This crosspiece ties the two front legs of a floor easel together and carries the foot of its central mast. Measure from the middle of the rail.

- The legs' inner edges are 212 mm away on each side at the rail's centre height, and lean inward toward the top by 8 degrees.
- Each leg has a level mortise 27.2 mm high, 9 mm wide and 15 mm deep, and a 4.5 mm screw hole square to its edge. The leg is 30 mm wide and 18 mm thick; faces are flush.
- The mast, 30 x 18 mm, stands upright on the middle. Its foot has a tenon 30 mm wide, 8.8 mm thick and 14 mm long, with a hole up its centre for a 4 mm wood screw.
- The mast presses down with up to 55 N.
- The frame must not rack when pushed sideways.

Used indoors; 10,000 a year.

Racking is resisted by long shoulders and full-height tenons, so I make the rail 27 mm high and 18 mm thick, in planed pine, with tenons 8.8 mm thick and 14 mm long. The shoulders are routed at 8 degrees and stand 424 mm apart on the centre line. Each tenon has a 4.5 mm clearance hole, followed by a 2.8 mm pilot 35 mm deep: the screw's thread bites behind the shoulder and draws the joint shut.

In the top edge a chiselled mortise, 30.2 x 9 mm and 15 mm deep, takes the mast. A countersunk hole from below lets a screw pull the mast down on its shoulder.

That mortise is the weak point. With 55 N in the middle of 424 mm the moment is 5.8 N m. Counting only the two 4.5 mm cheeks, 1,093 mm³, the stress is 5.3 MPa, which is low for pine.

The part in CadQuery (millimetres):

```python
"""Lower rail."""

from math import cos, radians, sin, tan
import cadquery as cq

SPLAY = 8
W, T = 30, 18  # section of legs and mast; the rails are as thick
RAIL_H = 27
EDGE_R = 3
FOOT_X = 270
LOWER_AT = 305
FIT = 0.2  # play of the tenons
TENON_T, TENON_L = 8.8, 14  # tenons are as wide as their rail or mast
MORTISE_W, MORTISE_DEEP = TENON_T + FIT, TENON_L + 1  # square, cut by a hollow chisel
AUGER_POINT = 0.3 * MORTISE_W  # its marks in the mortise's floor
FRAME_SCREW_HEAD = 8
FRAME_HOLE, FRAME_PILOT, FRAME_PILOT_DEEP = 4.5, 2.8, 35  # the thread clears the tenon and bites behind the shoulder
RAIL_TOP = cq.Plane(origin=(0, RAIL_H / 2, 0), xDir=(1, 0, 0), normal=(0, 1, 0))


def shoulders(at):
    """The planes in which a rail at this height meets the legs, facing outward."""
    a = radians(SPLAY)
    half = FOOT_X - at * tan(a) - W / 2 / cos(a)
    return [
        cq.Plane(origin=(side * half, 0, 0), xDir=(0, 0, 1), normal=(side * cos(a), sin(a), 0))
        for side in (-1, 1)
    ]


def plunges(tenon_w):
    """Where the hollow chisel goes down, along a mortise."""
    return [(k * (tenon_w + FIT - MORTISE_W) / 2, 0) for k in (-1, 0, 1)]


def mortise(tenon_w):
    """The room for a tenon, along x and sunk from z = 0."""
    room = cq.Workplane("XY").box(tenon_w + FIT, MORTISE_W, 2 * MORTISE_DEEP)
    for x, y in plunges(tenon_w):
        point = cq.Solid.makeCone(
            TENON_T / 2, 0, AUGER_POINT, cq.Vector(x, y, -MORTISE_DEEP), cq.Vector(0, 0, -1)
        )
        room = room.union(cq.Workplane(obj=point))
    return room


def screw_room():
    """For a frame screw: a clearance hole through the tenon, and a pilot hole behind its shoulder at z = 0."""
    return (
        cq.Workplane("XZ")
        .polyline([
            (0, -FRAME_PILOT_DEEP),
            (FRAME_PILOT / 2, -FRAME_PILOT_DEEP),
            (FRAME_PILOT / 2, -0.3 * (FRAME_HOLE - FRAME_PILOT)),
            (FRAME_HOLE / 2, 0),
            (FRAME_HOLE / 2, MORTISE_DEEP),
            (0, MORTISE_DEEP),
        ])
        .close()
        .revolve(360, (0, 0), (0, 1))
    )


def tenoned_rail(at):
    ends = shoulders(at)
    half = ends[1].origin.x
    lean = RAIL_H / 2 * tan(radians(SPLAY))
    rail = (
        cq.Workplane("XY")
        .polyline([
            (-half - lean, -RAIL_H / 2),
            (half + lean, -RAIL_H / 2),
            (half - lean, RAIL_H / 2),
            (-half + lean, RAIL_H / 2),
        ])
        .close()
        .extrude(T / 2, both=True)
        .edges("|X")
        .fillet(EDGE_R)
        .union(cq.Workplane("XY").box(2 * (half + TENON_L), RAIL_H, TENON_T))
    )
    for shoulder in ends:
        rail = rail.cut(cq.Workplane(obj=screw_room().val().moved(cq.Location(shoulder))))
    return rail


rail = tenoned_rail(LOWER_AT)
rail = rail.cut(cq.Workplane(obj=mortise(W).val().moved(cq.Location(RAIL_TOP))))
rail = (
    rail.copyWorkplane(cq.Workplane("XZ", origin=(0, -RAIL_H / 2, 0)))  # for the screw in the mast's foot
    .pushPoints([(0, 0)])
    .cskHole(FRAME_HOLE, FRAME_SCREW_HEAD, 90)
)

result = rail
```
